A drone's speed controller sits in a metal case that is hosed down daily. Its wires leave through a window in the case's end, which this part must close.

- Window: 18 mm high, 64 mm wide at the foot and 62.1 mm at the top. The case comes down over the part, which stands on a flat rubber gasket and is glued to it.
- From the window's middle, 11.6 mm above the foot: two AWG10 silicone wires, about 5.5 mm across, at −14.5 and −4.5 mm; three AWG8 wires, about 6.4 mm, at 6, 16 and 26 mm.
- One 2.8 mm signal cable at −26.5 mm, 3.6 mm up. On half of the controllers two thin AWG28 wires leave beside it.
- The wires run warm, and carry up to 55 A for long spells.
- 240,000 a year.

Sealant would do the job once, but the case has to open for repair. A moulded silicone plug stands the wires' heat and can be used again.

It is made larger than its window: 65 mm wide at the foot, 63.2 mm at the top and 18.7 mm high. The case squeezes it by about half a millimetre a side and 0.7 mm in height as it comes down, and the taper lets it slide in without rolling up.

The holes are 5.3 mm for the thinner power wires and 6.2 mm for the thicker ones, a little under the wires' size, so the rubber grips them. The signal cable's hole is 2.8 mm, the same as the cable, so it seals only by the general squeeze. Where the two thin wires share that hole, the rubber has to stretch round them, and its tightness there is to be tested. At least 2.8 mm of rubber remains beside the outermost power wire. The plug is 4 mm thick, a plain slab that leaves the mould without cores across it.

CAD program (CadQuery, mm):

```python
"""Wire seal. Grips each wire, and is squeezed into the case's window.

Drawn lying flat: X across from the window's middle, Y up from its foot, Z along the wires."""

import cadquery as cq

ESC_WIRES = {"BAT": -14.5, "GND": -4.5, "U": 6, "V": 16, "W": 26}
ESC_SIGNAL_Y = -26.5
ESC_TERMINALS, TERMINAL_H = [("BAT", "GND"), ("U", "V", "W")], 13
BOARD_T = 1.6

WINDOW_W = 64
WINDOW_H = 18
SEAL_T = 4
SEAL_HOLES = [(5.3 if net in ESC_TERMINALS[0] else 6.2, y, BOARD_T + TERMINAL_H - 3) for net, y in ESC_WIRES.items()] + [(2.8, ESC_SIGNAL_Y, 3.6)]

half = [(WINDOW_W / 2 + 0.5, 0), (WINDOW_W / 2 - 0.4, WINDOW_H + 0.7)]
seal = (
    cq.Workplane("XY")
    .polyline(half + [(-y, z) for y, z in half[::-1]])
    .close()
    .extrude(SEAL_T)
    .edges("|Z")
    .fillet(0.5)
)
for d, x, y in SEAL_HOLES:
    seal = seal.cut(cq.Workplane("XY").moveTo(x, y).circle(d / 2).extrude(SEAL_T))

result = seal
```
